A tipping table for stone slabs turns on three hinges at its front edge. Each hinge half needs a base that joins its lug or lugs to a frame beam and can be taken off again.

- The beam is a hollow section, 140 high with 6 mm walls and rounded corners; about 116 of its front face is flat. It may be drilled through and sleeved.
- The fixed half carries two lugs, 92 over their outsides; the moving half carries one, 50 wide. All are welded on.
- The pin lies 55 ahead of the beam's face. It is 80 above the beam's middle on the fixed half, 90 below it on the moving half.
- The fixed half is pulled off its beam with up to 80 kN at the pin. The moving half is pressed onto its beam.
- Wet, with slurry. 360 a year, preferably all alike.

The pull on the fixed half decides the size. It acts 80 mm above the middle, so the base tries to tip about the lower end of the beam's flat, 58 mm below the middle, and the upper bolts do most of the work.

A plain S355 plate, 180 × 134 × 20 mm, takes four M16 bolts at 136 × 76. About that line, 80 kN × 138 mm puts 55 kN on each upper bolt, or 351 MPa in the thread, which class 8.8 carries. Between bolt and lug the plate bends over 22 mm: 6 × 55,000 × 22 / (67 × 20²) = 271 MPa, below the 345 at which S355 yields when 20 mm thick.

The 136 pitch leaves 8 mm between a bolt head's corner and the outer lug. The 76 pitch keeps sleeves of 25 mm on the flat of the beam. As the lugs are welded on, the same plate serves both halves. It is laser-cut with 17.5 mm holes and 12 mm corners, then tumbled.

The model, in OpenSCAD:

```openscad
// Hinge leaf, drawn lying: y points up the beam's face, on which z = 0 lies.

$fn = 96;

clear_16 = 17.5;  // ISO 273
thick = 20;
leaf = [180, 134];
leaf_bolts = [136, 76];
radius = 12;
sides = [-1, 1];
eps = 0.01;

module four(size) {
    for (s = sides, t = sides)
        translate([s * size[0] / 2, t * size[1] / 2, 0])
            children();
}

module holes(d, depth) {
    translate([0, 0, -eps])
        cylinder(d = d, h = depth + 2 * eps);
}

module rectangle(size, radius) {
    offset(r = radius)
        square([size[0] - 2 * radius, size[1] - 2 * radius], center = true);
}

difference() {
    linear_extrude(height = thick)
        rectangle(leaf, radius);
    four(leaf_bolts)
        holes(clear_16, thick);
}
```
